A 23 g battery slides into a drone from the tail. Design the catch that holds it and lets a fingertip release it and draw it out.

Datum: the battery's flat underside, at the front end of a recess in it; distances run towards the tail. The recess is 10.6 mm wide. It is 1.2 mm deep up to 3.2 mm, then 2.55 mm deep and open through the tail face at 14.8 mm. Two 1.68 mm holes go up from it at 1.4 mm, 2.8 mm to each side. The battery case is ABS.

The drone's floor lies 0.1 mm below the battery and is 1.1 mm thick. It has a slot 6.8 mm wide from 10.4 to 13.6 mm, and ends at 15.7 mm. The table is 8 mm below the battery's underside. A hard landing pulls the battery back with about 2 N. Release should take 3 to 4 N. 200,000 a year.

A bending leaf does the job in one moulding, with no separate spring. It is ABS, like the case, so its two 1.6 mm pegs can be cemented into the holes.

The leaf is 10 mm wide and 1.2 mm thick, and bends from 3.2 mm back. To leave the floor's slot, the barb must rise 0.6 mm. With the finger about 15 mm from the root, that takes some 3.3 N. The stress at the root is 3.3 × 14.75 / 2.4 = 20 MPa, which ABS bears.

The barb is 6 mm wide and 0.7 mm deep. Its rear face is upright and holds the battery; its front slopes, so the latch lifts by itself on the way in. There is 0.4 mm of play behind it, so it always drops home.

Behind the battery the leaf widens to a tab with a ridge 2.6 mm deep underneath. The fingertip lifts and pulls on that ridge, and 5.4 mm stays free above the table.

CAD program (CadQuery, mm):

```python
"""Battery latch. A leaf under the battery: its barb drops into the slot in the drone's floor. A fingertip on the ridge's front face lifts it free and draws the pack.

z = 0 on its underside, level with the battery's. The tail lies toward -y, and the front end of the battery's recess is at y = -46.4.
"""

import cadquery as cq

LATCH_W = 10.0
LATCH_T = 1.2
LATCH_FRONT = -46.5
LATCH_CATCH = -59.6
BARB_W = 6.0
BARB_H = 0.7
LATCH_PEGS, LATCH_PEG_D = [(2.8, -47.8), (-2.8, -47.8)], 1.6
GRIP_PLAN, RIDGE_H = [(6.5, -65.4, 0.6), (8.6, -62.7, 0.3)], 2.6


def ridge_section(z, inset, y0, y1):
    """The ridge's rounded outline at height z, from y0 to y1 ahead of the tail's end."""
    return (
        cq.Sketch()
        .rect(2 * (half - inset), y1 - y0)
        .vertices()
        .fillet(0.3)
        .moved(cq.Location(cq.Vector(0, end + (y0 + y1) / 2, z)))
    )


(half, end, end_r), (wide, shoulder, shoulder_r) = GRIP_PLAN

leaf_back = shoulder - 0.5
leaf = cq.Workplane("XY", origin=(0, leaf_back, 0)).box(
    LATCH_W, LATCH_FRONT - leaf_back, LATCH_T, centered=(True, False, False)
)

grip = (
    cq.Workplane("XY")
    .polyline([(half, end), (wide, shoulder), (-wide, shoulder), (-half, end)])
    .close()
    .extrude(LATCH_T)
    .edges("|Z").edges("<Y").fillet(end_r)
    .edges("|Z").edges(">Y").fillet(shoulder_r)
)

ridge = (
    cq.Workplane("XY")
    .placeSketch(
        ridge_section(0, 0.4, 0.2, 1.9),
        ridge_section(-RIDGE_H, 0.9, 1.0, 1.85),
    )
    .loft(ruled=True)
)

barb = (
    cq.Workplane("YZ")
    .polyline([
        (LATCH_CATCH, 0),
        (LATCH_CATCH, -BARB_H),
        (LATCH_CATCH + 0.5, -BARB_H),
        (LATCH_CATCH + 2.2, 0),
    ])
    .close()
    .extrude(BARB_W / 2, both=True)
)

peg = (
    cq.Workplane("XZ")
    .polyline([
        (0, 0),
        (LATCH_PEG_D / 2, 0),
        (LATCH_PEG_D / 2, 3.1),
        (LATCH_PEG_D / 2 - 0.25, 3.4),
        (0, 3.4),
    ])
    .close()
    .revolve(360, (0, 0), (0, 1))
)

latch = leaf.union(grip).union(ridge).union(barb)
for x, y in LATCH_PEGS:
    latch = latch.union(peg.translate((x, y, 0)))

result = latch
```
